This part carries the two lower rollers inside the right rubber track of a sprayer robot, and is welded to the side frame, whose outer face lies 128 mm from the machine's middle. Lengths run rearward from the front roller's axle: the rear axle is at 293, both are 90 above ground and held by M12 bolts, and each roller with its spacers fills the space from 132 to 298 mm off the middle; two 40 mm square cross tubes at 90 and 205, 118 high, also end at 298. The track spans 135 to 315 mm off the middle, its lower run's inner face is 35 high, and a sprocket of 93 mm tip radius, centred at 390 and 175 high, 225 off the middle and 15 wide, must slide 49 mm outward off its shaft and then come away rearward; the rear roller brings up to 2.5 kN, in mud, and 60 are needed a year.

Both ends of each roller axle need a wall, and the walls must stay parallel. One channel folded from 4 mm S235 gives both, with 13.5 mm axle holes cut in the same blank.

The inner web lies against the side frame for welding. It has 40.6 mm square openings for the cross tubes, which run through and butt against the outer web. That web takes 2.5 × 93/166 = 1.4 kN from the rear roller. From the tube's edge to the axle is 68 mm, so the 75 × 4 mm web bends at 95,000/3,750 = 25 MPa.

A 13 mm lip, folded out by 50 degrees, stiffens the free lower edge and ends 313 mm off the middle, inside the track's edge. The top is cut open at the rear. The opening starts about 12 mm ahead of the sprocket's teeth and reaches outward, so the sprocket can be drawn outward off its shaft and then taken away rearward. The rear roller must be dropped out first, as its outer flange overlaps the sprocket's teeth by about 19 mm and stands in their way.

The part in CadQuery (millimetres):

```python
"""Right beam.

x points rearward, and the front roller's axle is at x = -35; y = 0 is the machine's middle, z = 0 the ground.
"""

import math

import cadquery as cq

METRIC = {
    3: (0.5, 5.5, 2, 2.4, 4, 3.4),
    4: (0.7, 7, 2.8, 3.2, 5, 4.5),
    5: (0.8, 8, 3.5, 4.7, 6, 5.5),
    6: (1, 10, 4, 5.2, 7, 6.6),
    8: (1.25, 13, 5.3, 6.8, 9.2, 9),
    10: (1.5, 16, 6.4, 8.4, 11.4, 11),
    12: (1.75, 18, 7.5, 10.8, 14.4, 13.5),
    16: (2, 24, 10, 14.8, 19, 17.5),
}
CLEAR = {d: row[5] for d, row in METRIC.items()}
TRACK_Y = 225
BAND, TREAD = 17, 18  # carcass and lugs
ROLLER_X, ROLLER_R = (-35, 258), 55
ROLLER_Z = BAND + TREAD + ROLLER_R
FRAME_T = 4
FRAME_Y = 128
FRAME_TUBE = (40, 3)
CROSS_BEAMS = ((55, 118), (170, 118))
TUBE_SEAT = 40.6
BEAM_X, BEAM_Y, BEAM_TOP, BEAM_LOW = (-165, 285), 302, 155, 72
BEAM_LIP, BEAM_LIP_ANGLE = 13, 50


def lip(radius, leg=0):
    """A point (y, z) of the lip: its distance from the bend's axis, and how far down the flat leg it lies."""
    c, s = math.cos(math.radians(BEAM_LIP_ANGLE)), math.sin(math.radians(BEAM_LIP_ANGLE))
    return BEAM_Y + t - radius * c + leg * s, BEAM_LOW - radius * s - leg * c


t = FRAME_T
flat, top = (FRAME_Y + 2 * t, BEAM_Y - 2 * t), BEAM_TOP - 2 * t
length = BEAM_X[1] - BEAM_X[0]
axles = [(x, ROLLER_Z) for x in ROLLER_X]

# the folded sheet, bends of inner radius t
beam = (
    cq.Workplane("YZ", origin=(BEAM_X[0], 0, 0))
    .moveTo(FRAME_Y, BEAM_LOW)
    .lineTo(FRAME_Y, top)
    .tangentArcPoint((flat[0], BEAM_TOP), relative=False)
    .lineTo(flat[1], BEAM_TOP)
    .tangentArcPoint((BEAM_Y, top), relative=False)
    .lineTo(BEAM_Y, BEAM_LOW)
    .tangentArcPoint(lip(t), relative=False)
    .lineTo(*lip(t, BEAM_LIP))
    .lineTo(*lip(2 * t, BEAM_LIP))
    .lineTo(*lip(2 * t))
    .tangentArcPoint((BEAM_Y - t, BEAM_LOW), relative=False)
    .lineTo(BEAM_Y - t, top)
    .tangentArcPoint((flat[1], BEAM_TOP - t), relative=False)
    .lineTo(flat[0], BEAM_TOP - t)
    .tangentArcPoint((FRAME_Y + t, top), relative=False)
    .lineTo(FRAME_Y + t, BEAM_LOW)
    .close()
    .extrude(length)
)
# corners of the lip
beam = beam.faces("<Z").edges("not |X").fillet(3)

# room for the sprocket, and to draw it off its shaft
sprocket_room = (
    cq.Workplane("XY", origin=(252, TRACK_Y - 18, BEAM_TOP - t))
    .rect(320 - 252, 60 + 18, centered=False)
    .extrude(t)
    .edges("|Z")
    .fillet(10)
)

axle_holes = (
    cq.Workplane("XZ", origin=(0, FRAME_Y, 0))
    .pushPoints(axles)
    .circle(CLEAR[12] / 2)
    .extrude(-(BEAM_Y - FRAME_Y))
)

# Their upper edges bear on the cross beams.
tube_seats = (
    cq.Workplane("XZ", origin=(0, FRAME_Y, 0))
    .pushPoints([(x, z - (TUBE_SEAT - FRAME_TUBE[0]) / 2) for x, z in CROSS_BEAMS])
    .rect(TUBE_SEAT, TUBE_SEAT)
    .extrude(-t)
    .edges("|Y")
    .fillet(2 * FRAME_TUBE[1] - 1)
)

result = beam.cut(sprocket_room).cut(axle_holes).cut(tube_seats)
```
